We need the one member that joins the two side rails of a wheeled therapy table's base. The patient's side stays open, so nothing else ties the rails together at floor level.

- The side rails are stainless tube, 50 wide and 25 high, with inner faces 834 mm apart and undersides 90 mm above the floor.
- The member lies at their far ends, within the last 60 mm, and no higher or lower than the rails.
- A 375 mm post stands on each rail and carries a lift guide, so the rails must not roll.
- Castors that trail 22 mm to one side, under up to 700 N on one rail, put 15 N m of bending into each end.
- The floor is mopped daily.

Quantity: 20 a year.

Stiffness decides this part. I use the side rails' own size, 50 × 25 tube with a 2 mm wall, laid flat, so the faces meet flush and one stock size serves both. It is 304 stainless, for the wet floor.

At 15 N m the tube, with its rounded corners, sees 15,000 / 2,290 = 6.6 MPa. Each end turns by about 0.001 rad, which moves the top of a 375 mm post by 0.4 mm.

The tube is sawn square to 834 mm, the gap between the rails, and welded all round at both ends. That would seal air inside while the metal is hot, so a 4 mm vent is drilled in the middle of the underside, where water does not collect and nobody sees it.

CAD program (FreeCAD, mm):

```python
"""Base cross rail: x runs along it and z is up; the origin is its middle, 102.5 mm above the floor."""

import FreeCAD as App
import Part
from FreeCAD import Vector

SLIM_TUBE = (50, 25)
SLIM_WALL = 2
TUBE_R = 3
VENT_D = 4  # lets the air out of a tube that is welded shut
BASE_X = 442  # middle of rails and posts
BASE_CROSS_L = 2 * BASE_X - SLIM_TUBE[0]


def rounded_bar(length, wide, high, radius):
    bar = Part.makeBox(length, wide, high, Vector(-length / 2, -wide / 2, -high / 2))
    long_edges = [e for e in bar.Edges if abs(e.CenterOfMass.x) < 0.01]
    return bar.makeFillet(radius, long_edges)


def tube(length, wide, high, wall):
    outer = rounded_bar(length, wide, high, TUBE_R)
    inner = rounded_bar(length, wide - 2 * wall, high - 2 * wall, TUBE_R - wall)
    return outer.cut(inner)


rail = tube(BASE_CROSS_L, *SLIM_TUBE, SLIM_WALL)
vent = Part.makeCylinder(VENT_D / 2, 3 * SLIM_WALL, Vector(0, 0, -SLIM_TUBE[1] / 2 - SLIM_WALL))
rail = rail.cut(vent)

result = rail
Part.show(result)
```
